Background: a field robot rolls on two hubs whose sprockets carry the drive chain as tread. The hubs follow a motorcycle rear-hub pattern, so that a village workshop can exchange them. Two are made a year.

Positions run along the axis from the drum's mouth:
- Two 6301 bearings (37 × 12 mm) at 47 and 121 mm, with a 62 mm sleeve between their inner rings on a 12 mm axle.
- A lip seal, 37 × 7 mm, beyond the outer bearing.
- A 6 mm sprocket seated at 134 mm: bore 50.3 mm, four M8 bolts on a 132 mm circle.
- An iron drum liner, 116.08 mm outside and 43 mm long, starting at 4 mm.
- Eighteen 3.5 mm spoke holes in each of two flanges.
- Chain pull 300 N and wheel load 143 N, both at 137 mm.
- The ground is 93 mm from the axis; stay inside 85 mm.
- Wet sand and dust.

Two hubs a year do not repay a die, and milling this waisted shape from solid would waste most of the billet. It is sand cast in A356 and turned from both ends. It lies on its side in the mould, because the waist between two flanges would lock it in the sand endways. The mould must then part along two of the ribs. The ears therefore stand in line with the ribs (`EAR_TURN` 0): 25° round from them, two ears would overhang the sand by about 10 mm and lock the pattern in.

The load acts only 10 mm outside the outer bearing's middle, so that bearing carries 1.14 times the load and the other only 0.14 times. The waist can be slim: 42 mm outside, 32 mm bore, with four ribs. The sprocket end is hollow round the bearing boss, with outer walls of about 5 mm.

A 50 mm spigot centres the sprocket, and four 10 mm thick ears take its bolts. The outer bearing's seat is 0.2 mm deeper than the bearing needs, so the sleeve locates it and the two cannot be forced against each other. The 164 mm rim clears the ground by 11 mm.

The model, in build123d:

```python
"""Hub."""

import functools
import math
from build123d import *

HUB_L = 134
LIP_R, LIP_W, SKIRT_R, SKIRT_Z = 82, 5, 73, 22
RECESS_R, RECESS_FLOOR_R, RECESS_Z = 77, 69, 15
DRUM_R, DRUM_END, DRUM_DEPTH = 61.5, 51, 47
FIN_R, FIN_Z, FIN_PITCH, FINS, FIN_ROOT, FIN_TIP = 64, 36.5, 4.5, 3, 2.8, 2
WAIST_R, WAIST_FROM, WAIST_TO, WAIST_BLEND = 21, 59, 92, 12
RIB_R, RIB_ROOT, RIB_TIP, RIBS, RIB_BLEND = 26, 6, 3, 4, 16
CONE_R0, CONE_Z0, CONE_R1, CONE_Z1 = 45, 96, 57, 119
BEAD_R, BEAD_W = 57.5, 5  # the rim at the wide end of the spoke cone
EAR_T, EAR_R, EAR_BLEND, EAR_WEB_R, EAR_TURN, BOLT_R, EARS = 10, 10, 12, 60, 0, 66, 4  # ears in line with the ribs, where the mould parts
SPOKES, SPOKE_D, SKIRT_SPOKE_Z, CONE_SPOKE_Z, SPOKE_PAIR = 18, 3.5, 12, (103, 108), 12
HUB_WALL, HUB_BORE, BOSS_R, HOLLOW_Z, SPIGOT_D, SPIGOT_L = 5, 32, 26.5, 101, 50, 7
LINER_OD = 116
BEARING_D = 37
BEARING_W = 12
SEAT_D, SEAT_FLOAT = BEARING_D - 0.015, 0.2  # N7 seats; the outer bearing stops on the sleeve, short of its shoulder
OUTER_SEAT_Z = HUB_L - 1 - BEARING_W
M8 = 9
DOWN = (Align.CENTER, Align.CENTER, Align.MAX)


def polar(r, angle):
    return r * math.cos(math.radians(angle)), r * math.sin(math.radians(angle))


def outline(points, plane=Plane.XY):
    """A closed sketch through corners (u, v) or (u, v, radius)."""
    with BuildSketch(plane) as sketch:
        with BuildLine():
            Polyline(*[p[:2] for p in points], close=True)
        make_face()
        for u, v, r in (p for p in points if len(p) == 3):
            fillet(sketch.vertices().sort_by_distance((u, v, 0))[0], r)
    return sketch.sketch


def half_section(points):
    """The sketch of a round piece, from corners (radius, z)."""
    return outline(points, Plane.XZ)


def on_slope(a, b, z, angle):
    """A plane on the cone from a to b (radius, z), facing outward, for a spoke hole."""
    r = a[0] + (b[0] - a[0]) * (z - a[1]) / (b[1] - a[1])
    return Plane(origin=(*polar(r, angle), z), z_dir=(*polar(b[1] - a[1], angle), a[0] - b[0]))


def spoke_seats():
    step = 360 / SPOKES
    skirt = [on_slope((LIP_R, LIP_W), (SKIRT_R, SKIRT_Z), SKIRT_SPOKE_Z, step * (k + 0.25)) for k in range(SPOKES)]
    cone = [on_slope((CONE_R0, CONE_Z0), (CONE_R1, CONE_Z1), z, 2 * step * k + SPOKE_PAIR * row) for k in range(SPOKES // 2) for row, z in enumerate(CONE_SPOKE_Z)]
    return skirt + cone


SPOKE_DEPTH = 9
HUB_HOLLOW = [(BOSS_R, HUB_L + 1), (BOSS_R, HOLLOW_Z, 4), (CONE_R0 - HUB_WALL + 2, HOLLOW_Z, 4), (CONE_R1 - HUB_WALL, CONE_Z1 + 2, 8), (CONE_R1 - HUB_WALL, HUB_L + 1)]


@functools.cache
def hub_skin():
    """The hub's outside as it is cast: skirt, finned drum, ribbed waist and spoke cone."""
    fins = [(r, FIN_Z + k * FIN_PITCH + dz) for k in range(FINS) for r, dz in ((DRUM_R, -FIN_ROOT / 2), (FIN_R, -FIN_TIP / 2), (FIN_R, FIN_TIP / 2), (DRUM_R, FIN_ROOT / 2))]
    bead = CONE_R0 + (CONE_R1 - CONE_R0) * (CONE_Z1 - BEAD_W - CONE_Z0) / (CONE_Z1 - CONE_Z0)
    with BuildPart() as ribs:
        revolve(half_section([(WAIST_R - 2, SKIRT_Z), (FIN_R + 0.5, SKIRT_Z), (FIN_R + 0.5, DRUM_END + 3.5, 4), (RIB_R, WAIST_FROM, RIB_BLEND), (RIB_R, WAIST_TO - 1, RIB_BLEND - 2),
                              (CONE_R0 - 0.5, CONE_Z0 - 3), (CONE_R0 - 0.5, CONE_Z0 + 1), (WAIST_R - 2, CONE_Z0 + 1)]))
        with BuildSketch():
            with PolarLocations(0, RIBS):
                Polygon((0, -RIB_ROOT / 2), (FIN_R + 2, -RIB_TIP / 2), (FIN_R + 2, RIB_TIP / 2), (0, RIB_ROOT / 2), align=None)
        extrude(amount=HUB_L, mode=Mode.INTERSECT)
    with BuildPart() as skin:
        revolve(half_section([(0, 0), (LIP_R, 0), (LIP_R, LIP_W), (SKIRT_R, SKIRT_Z), (DRUM_R, SKIRT_Z + 3, 4), *fins, (DRUM_R, DRUM_END + 1, 4), (WAIST_R, WAIST_FROM - 2, WAIST_BLEND),
                              (WAIST_R, WAIST_TO + 1, WAIST_BLEND), (CONE_R0, CONE_Z0, 3), (bead, CONE_Z1 - BEAD_W), (BEAD_R, CONE_Z1 - BEAD_W + 1), (BEAD_R, CONE_Z1 - 0.5),
                              (CONE_R1, CONE_Z1), (CONE_R1, HUB_L), (0, HUB_L)]))
        add(ribs.part)
    return skin.part


def ear_outline():
    with BuildSketch() as ears:
        Circle(EAR_WEB_R)
        with PolarLocations(BOLT_R, EARS, EAR_TURN):
            Circle(EAR_R)
        fillet([v for v in ears.vertices() if abs(math.hypot(v.X, v.Y) - EAR_WEB_R) < 0.01 and abs(v.Y) > 0.01], EAR_BLEND)
    return ears.sketch


seat, top = SEAT_D / 2, HUB_L + SPIGOT_L
with BuildPart() as hub:
    add(hub_skin())
    extrude(Pos(0, 0, HUB_L - EAR_T) * ear_outline(), amount=EAR_T)
    revolve(half_section(HUB_HOLLOW), mode=Mode.SUBTRACT)
    revolve(half_section([(0, HUB_L), (SPIGOT_D / 2, HUB_L), (SPIGOT_D / 2, top - 1), (SPIGOT_D / 2 - 1, top), (0, top)]))
    # spoke recess, liner seat, two bearing seats and the bore between them
    revolve(half_section([(0, 0), (RECESS_R, 0), (RECESS_FLOOR_R, RECESS_Z), (LINER_OD / 2 + 1, RECESS_Z), (LINER_OD / 2, RECESS_Z + 1), (LINER_OD / 2, DRUM_DEPTH),
                          (seat + 1, DRUM_DEPTH), (seat, DRUM_DEPTH + 1), (seat, DRUM_DEPTH + BEARING_W), (HUB_BORE / 2, DRUM_DEPTH + BEARING_W),
                          (HUB_BORE / 2, OUTER_SEAT_Z - SEAT_FLOAT), (seat, OUTER_SEAT_Z - SEAT_FLOAT), (seat, top - 1), (seat + 1, top), (0, top)]), mode=Mode.SUBTRACT)
    with Locations((0, 0, HUB_L)), PolarLocations(BOLT_R, EARS, EAR_TURN):
        Cylinder(M8 / 2, EAR_T, align=DOWN, mode=Mode.SUBTRACT)
    with Locations(*spoke_seats()):
        Cylinder(SPOKE_D / 2, 2 * SPOKE_DEPTH, mode=Mode.SUBTRACT)

result = hub.part
```
